In a benchtop analyzer, this part rides on the sideways axis and carries the axis that lifts the sample tray; 300 are needed a year, for dry indoor use. With the middle of the sideways nut block's top as datum and y rearward, it rests on that block, 30 mm wide by 27 deep, over four M3 screw positions at x ±10, y ±10; an upright 44 wide stands on it from y -24 to -14, with M4 threads at x ±12, y -19, and a NEMA 17 motor hangs below with its shaft up at y -49 (42.3 square, 22 mm pilot, M3 threads 4.5 deep on a 31 mm square). The lifting carriage, 26 wide, lands on the part's top between y -36.5 and -27 as its end stop, 20 N acts down 124 mm in front of the datum, and the axis's cables need a hold behind the upright.

One flat plate can join all three neighbours, so I mill it from 6061 aluminium, 44 x 113 x 8 mm. It reaches 22 mm past the motor's shaft, enough to cover the motor's face.

The 20 N acts 114 mm ahead of the front row of carriage screws. There the section is 37.2 x 8 mm, so the stress is 20 x 114 x 6 / (37.2 x 8²) = 5.7 MPa, which is low for this alloy.

The motor's screws sit in counterbores 4 mm deep. Standing on the top, their heads would reach in to x 12.75 and the carriage, 13 mm to each side, would land on them. The 4 mm of plate left also lets an 8 mm screw enter the motor by 4 of its 4.5 mm.

A 22.1 mm bore centres the motor on its pilot. The upright is screwed from below through 4.5 mm holes. The plate runs back to y 42, where two holes take a cable tie.

The model, in CadQuery:

```python
"""Z foot."""

import cadquery as cq

SIDES = (-1, 1)
CLEAR = {2: 2.4, 2.5: 2.9, 3: 3.4, 4: 4.5, 5: 5.5, 6: 6.6}  # clearance holes, by the thread's size


def grid(dx, dy, x=0, y=0):
    """The corners of a rectangle about x, y, or a pair of points if one side is 0."""
    return sorted({(x + i * dx / 2, y + j * dy / 2) for i in SIDES for j in SIDES})


PLATE_T = 8
CARRIAGE_BOLTS = grid(20, 20)
SCREW_Z = 25
STAGE_X = 22
MOTOR_BOLTS = grid(31, 31)
PILOT = 22
MOTOR_SINK = 4
COUNTERBORE = 6.5
UPRIGHT_Y = -24
UPRIGHT_T = 10
UPRIGHT_BOLTS = grid(24, 0, 0, UPRIGHT_Y + UPRIGHT_T / 2)
TIES = grid(0, 9, 0, 32)  # cable ties pass through two holes

MOTOR_Y = UPRIGHT_Y - SCREW_Z
FRONT = MOTOR_Y - STAGE_X

foot = (
    cq.Workplane("XY", origin=(0, FRONT, 0))
    .box(2 * STAGE_X, 42 - FRONT, PLATE_T, centered=(True, False, False))
    .edges("|Z").fillet(2)
    .faces(">Z").workplane(origin=(0, MOTOR_Y, 0))
    .hole(PILOT + 0.1)
    .faces(">Z").workplane(origin=(0, MOTOR_Y, 0))
    .pushPoints(MOTOR_BOLTS).cboreHole(CLEAR[3], COUNTERBORE, MOTOR_SINK)
    .faces(">Z").workplane(origin=(0, 0, 0))
    .pushPoints(CARRIAGE_BOLTS).hole(CLEAR[3])
    .faces(">Z").workplane(origin=(0, 0, 0))
    .pushPoints(UPRIGHT_BOLTS + TIES).hole(CLEAR[4])
)

result = foot
```
